In a carton gripper, a bar with suction cups hangs 258 mm below two cross beams. Two of these parts hold it, one under each beam; that makes 800 a year. Datum: the centre of the lower end, z up.

The beam above is 50 mm wide in x. Two M8 screws come down through it at y = ±22 and stand out 20 mm. The bar below is held by two M8 screws at y = ±22 that stand out 17 mm.

A valve rail is screwed to the −y side with two M6 at z = 138 and 164, reaching 10 mm in. One of the two parts also carries a junction box on its +x side, with M6 at z = 147 and 211 reaching 12 mm in.

Each takes 600 N down, and as much sideways at its lower end when the robot brakes.

Threads are needed in both ends and two sides, so a solid block is simplest: 50 × 80 mm flat bar of 6061-T6, sawn to 258 mm. A tube would need plugs for the end threads.

The joint sets the section, not the bending. 600 N at 258 mm is 155 N·m, only 5 MPa in the bar. At the upper end the screws resist it over half the 50 mm width, which makes 155/0.025/2 = 3.1 kN each, well within an M8. The 50 mm also matches the beam.

The M8 threads are 23 mm deep above and 20 below, and the side threads M6 × 15. The side holes come in from different faces and stop short of each other. Both parts get the junction box's holes, though only one uses them, so there is one part to make and stock. All threads are cut in a jig; then the part is tumbled and anodised.

The part in build123d (millimetres):

```python
"""Post."""

import math
from typing import NamedTuple
from build123d import *

PITCH = {3: 0.5, 4: 0.7, 5: 0.8, 6: 1, 8: 1.25, 10: 1.5, 12: 1.75, 14: 2, 16: 2, 20: 2.5, 24: 3}
DRILL_POINT, JIG_POINT = 140, 118
LEAD_IN = 1
PAD_CORNER = 26
SPACER_H = 45
ADAPTER, TOP_PLATE = (420, 200, 20), (780, 260, 20)
CROSS_BEAM = (50, 560, 30)
POST = (50, 80, 258)
VALVE_Z = -222
BOX_Z = -194


class Cut(NamedTuple):
    """A machined feature. The plane's z points out of the metal."""
    name: str
    kind: str
    plane: Plane
    spots: list
    d: float
    depth: float
    above: float = 0  # metal that stands over the plane
    cored: float = 0  # diameter that is open already
    pitch: float = 0
    point: float = DRILL_POINT
    length: float = 0  # of a slot or notch, along x


def tapped(name, plane, spots, d, depth, above=0, pitch=None):
    return Cut(name, "tap", plane, spots, d, depth, above, 0, pitch or PITCH[d])


def point_of(d, angle=DRILL_POINT):
    return d / 2 / math.tan(math.radians(angle / 2))


def pilot_of(cut):
    """Diameter and depth of the drill that goes before a tap or reamer."""
    if cut.kind == "tap":
        return round(cut.d - cut.pitch, 1), cut.depth + 2 * cut.pitch
    return cut.d - (0.2 if cut.d < 13 else 0.5), cut.depth + (cut.point != JIG_POINT)


def spun(profile, plane=Plane.XY):
    """A solid of revolution about the plane's z from corners (radius, z)."""
    return plane.location * Solid.revolve(Face(Wire.make_polygon([(r, 0, z) for r, z in profile])), 360, Axis.Z)


def cutter(cut):
    r, top, low = cut.d / 2, cut.above, -cut.depth
    if cut.kind == "pad":
        return prism(rounded_box(cut.d, cut.d, PAD_CORNER), (0, 0, top))
    if cut.length:
        corners = [(0, low), (r + 1, 1), (-r - 1, 1)] if cut.kind == "notch" else [(-r, low), (r, low), (r, 1), (-r, 1)]
        return prism(Face(Wire.make_polygon([(-cut.length / 2, y, z) for y, z in corners])), (cut.length, 0, 0))
    if cut.kind == "bore":
        side = [(r + LEAD_IN, top), (r, top - LEAD_IN), (r, low), (0, low)]
    elif cut.kind in ("tap", "ream"):
        d, deep = pilot_of(cut)
        side = [(r, top), (r, low), (d / 2, low), (d / 2, -deep), (0, -deep - point_of(d, cut.point))]
    else:
        side = [(r, top), (r, low), (0, low - point_of(cut.d, cut.point) * (cut.kind == "drill" and cut.d <= 25))]
    return spun([(0, top), *dict.fromkeys(side)])


def machine(cuts):
    """Takes faces, bores and holes out of the part that is being built."""
    for kinds in (("face", "pad"), ("bore", "spot", "slot", "notch"), ("drill", "ream", "tap")):
        tools = [cut.plane.location * Pos(x, y) * cutter(cut) for cut in cuts if cut.kind in kinds for x, y in cut.spots]
        if tools:
            add(tools, mode=Mode.SUBTRACT)


def grid(xs, ys):
    return [(x, y) for x in xs for y in ys]


def both(v):
    return -v, v


def facing(way, x=0, y=0, z=0):
    """The plane through a point that looks along an axis ("+X" to "-Z") or a vector."""
    if isinstance(way, str):
        way = tuple(int(way[0] + "1") * (way[1] == name) for name in "XYZ")
    way = Vector(way).normalized()
    across = Vector(0, 1, 0) if abs(way.X) > 0.9 else Vector(1, 0, 0)
    return Plane((x, y, z), x_dir=across - way * across.dot(way), z_dir=way)


def rounded_polygon(corners, radius, plane=Plane.XY):
    sharp = Face(Wire.make_polygon(corners))
    return plane.location * sharp.fillet_2d(radius, sharp.vertices())


def rounded_box(w, h, radius, plane=Plane.XY):
    return rounded_polygon([(-w / 2, -h / 2), (w / 2, -h / 2), (w / 2, h / 2), (-w / 2, h / 2)], radius, plane)


def prism(face, way):
    return Solid.extrude(face, Vector(way))


ADAPTER_Z = -SPACER_H - ADAPTER[2]
TOP_PLATE_Z = ADAPTER_Z - TOP_PLATE[2]
CROSS_BEAM_Z = TOP_PLATE_Z - CROSS_BEAM[2]
POST_SCREWS = grid([0], both(22))
VALVE_RAIL_SCREWS = grid([0], both(13))
BOX_SCREWS = grid([0], both(32))
POST_CUTS = [tapped("Top screws", facing("+Z", z=POST[2]), POST_SCREWS, 8, 23), tapped("Bottom screws", facing("-Z"), POST_SCREWS, 8, 20),
             tapped("Valve rail screws", facing("-Y", 0, -POST[1] / 2, VALVE_Z - CROSS_BEAM_Z + POST[2]), VALVE_RAIL_SCREWS, 6, 15),
             tapped("Box screws", facing("+X", POST[0] / 2, 0, BOX_Z - CROSS_BEAM_Z + POST[2]), BOX_SCREWS, 6, 15)]
sizes = POST
cuts = POST_CUTS

with BuildPart() as part:
    Box(*sizes, align=(Align.CENTER, Align.CENTER, Align.MIN))
    machine(cuts)

result = part.part
```
